The hood of a robot cell slopes at front and rear, and on each side a level member joins the two sloping post heads at the top. Its top lies under the roof sheet, 2,398.5 mm above the floor, where the heads are 799 mm apart; they lean 30 degrees from upright, so the gap widens downward. Its outer face is flush with the cell's side. The roof takes one M6 screw 300 mm to each side of its middle, 45 mm inside the outer face. A 3 mm web, 27 to 30 mm behind the outer face, is welded to its underside and ties it to the rail below. At 10 g, the robot's payload of 3 kg and about 5 kg of its moving parts shake the frame with about 800 N. At two per cell, 50 are needed a year.

I use 90 x 90 x 6 mm tube in S355. Even if the whole 800 N acted at mid-length, it would bend by only 800 x 851³ / (48 x 210,000 x 2.3 million) = 0.02 mm. The load therefore doesn't set the wall; the roof screws do, as 6 mm gives M6 six turns of thread without a nut inside.

The ends are sawn at 30 degrees to fit the leaning heads: 799 mm long at the top and 903 mm at the bottom. Both cuts then lie flat on their neighbours for welding. The web meets the underside 27 mm in, on flat wall and well past the 10 mm corner radius.

The two roof holes are drilled and tapped from a template after welding, because the roof's pattern spans both ridges and welding can shift them. The ridge is coated with the frame.

The part in FreeCAD (millimetres):

```python
"""Side ridge, along x with z up. The origin is the middle of the tube, 2,353.5 mm above the floor and 45 mm inside the outer face."""

import math
import FreeCAD as App
import Part
from FreeCAD import Vector

WIDTH = 1520
HEIGHT = 2400
POST = (180, 90, 6, 10)
RAIL = (90, 90, 6, 10)
OPENING = WIDTH - 2 * POST[0]  # the same on all four sides
KINK_Z = 2110
HOOD_LEAN = 30
SKIN = 1.5
ROOF_Z = HEIGHT - SKIN
MITRE_Z = KINK_Z - POST[1] / 2 * math.tan(math.radians(HOOD_LEAN / 2))
SLOPE = math.tan(math.radians(HOOD_LEAN))
INNER_KINK_Z = 2 * MITRE_Z - KINK_Z
SIDE_RIDGE_LENGTH = OPENING - 2 * (ROOF_Z - RAIL[1] / 2 - INNER_KINK_Z) * SLOPE
ROOF_SCREW_Y = 300
BOTH = (-1, 1)


def rounded_bar(width, height, corner, length):
    """A solid bar along x, centred on the origin, with its long edges rounded."""
    bar = Part.makeBox(length, width, height, Vector(-length / 2, -width / 2, -height / 2))
    return bar.makeFillet(corner, [e for e in bar.Edges if e.BoundBox.XLength > length / 2])


SIDE_RIDGE_HOLES = [
    Part.makeCylinder(6 / 2, RAIL[1] / 2, Vector(s * ROOF_SCREW_Y, 0, RAIL[1] / 2), Vector(0, 0, -1))
    for s in BOTH
]


def rail(size, length, holes=()):
    """A square-cut tube along x."""
    width, height, wall, corner = size
    tube = rounded_bar(width, height, corner, length)
    tube = tube.cut(rounded_bar(width - 2 * wall, height - 2 * wall, corner - wall, length))
    for hole in holes:
        tube = tube.cut(hole)
    return tube


# The sloping ends, as a trapezium in xz that is taller and wider than the tube
top = SIDE_RIDGE_LENGTH / 2 - RAIL[1] * SLOPE
bottom = SIDE_RIDGE_LENGTH / 2 + RAIL[1] * SLOPE
outline = Part.makePolygon([
    Vector(-bottom, -RAIL[0], -RAIL[1]),
    Vector(bottom, -RAIL[0], -RAIL[1]),
    Vector(top, -RAIL[0], RAIL[1]),
    Vector(-top, -RAIL[0], RAIL[1]),
    Vector(-bottom, -RAIL[0], -RAIL[1]),
])
between_ends = Part.Face(outline).extrude(Vector(0, 2 * RAIL[0], 0))

result = rail(RAIL, OPENING, SIDE_RIDGE_HOLES).common(between_ends)
Part.show(result)
```
